- **Job:** close the top, bottom and outer end of a flat side pocket on an ion pump. The pocket holds a pumping element in ultra-high vacuum.
- **Datum:** the pump's vertical axis and mid-height.
- **Column wall (304L):** outer face 56 mm from the axis, with a mouth 233 mm high and 51 mm wide, centred at mid-height. The joint round it must be leak-tight.
- **Side plates (304L, 2 mm):** 233 mm high, inner faces 51 mm apart, ending 121 mm from the axis, where their corners are rounded to 2 mm. We join them from outside, and no crevice may stay open to the vacuum.
- **Element:** 227.8 mm high, reaching 118 mm from the axis.
- **Bosses:** two, 22 mm across, seated 123 mm from the axis, 75 mm above and 95 mm below the middle. They carry a 9 kg magnet assembly.
- **Magnets:** poles 58 mm apart across the pocket. Their field must pass undisturbed.
- **Load:** 1 bar from outside, and bakes at 300 °C.
- **Quantity:** 600 a year.

Three sides of the pocket can be one strip bent to a U, which saves the two corner seams that three separate plates would need. I use 2 mm 304L, laser cut and bent. It welds to the wall and side plates, and it is practically non-magnetic, so it does not divert the field.

The outer end is the largest unsupported panel, 51 mm between the side plates. One bar gives 0.5 × 0.1 × (51 / 2)² = 33 MPa, against a yield near 100 MPa for hot 304L. In 1 mm sheet it would be 130 MPa.

The U is 237 mm high outside and 67 mm deep, so it fits round the 233 mm mouth and puts the boss seats 123 mm from the axis. That leaves 3 mm between the element and the end.

The strip is 52 mm wide, so it overlaps each side plate's edge by only 0.5 mm. This leaves an open corner that the weld can fuse right through from outside. The inner bend radius is 2 mm, equal to the thickness.

CAD program (OpenSCAD, mm):

```openscad
// Pocket band. The origin is the middle of the end's outer face, 123 mm from the pump's axis.
// z points to that axis, y runs along the pump's height and x across the pocket.

$fn = 96;

SHEET = 2;
POCKET_ROOT = 0.5;
MOUTH_H = 233;
MOUTH_W = 51;
POCKET_L = 67;
POCKET_H = MOUTH_H + 2 * SHEET;
BAND_W = MOUTH_W + 2 * POCKET_ROOT;
length = BAND_W;
width = POCKET_H;
depth = POCKET_L;
t = SHEET;
r = SHEET;

module rounded_rectangle(size, radius) {
    offset(r = radius)
        square([size[0] - 2 * radius, size[1] - 2 * radius], center = true);
}

module profile() {
    intersection() {
        translate([0, depth])
            difference() {
                rounded_rectangle([width, 2 * depth], r + t);
                rounded_rectangle([width - 2 * t, 2 * (depth - t)], r);
            }
        translate([-width / 2, 0])
            square([width, depth]);
    }
}

rotate([90, 0, 90])
    linear_extrude(height = length, center = true)
        profile();
```
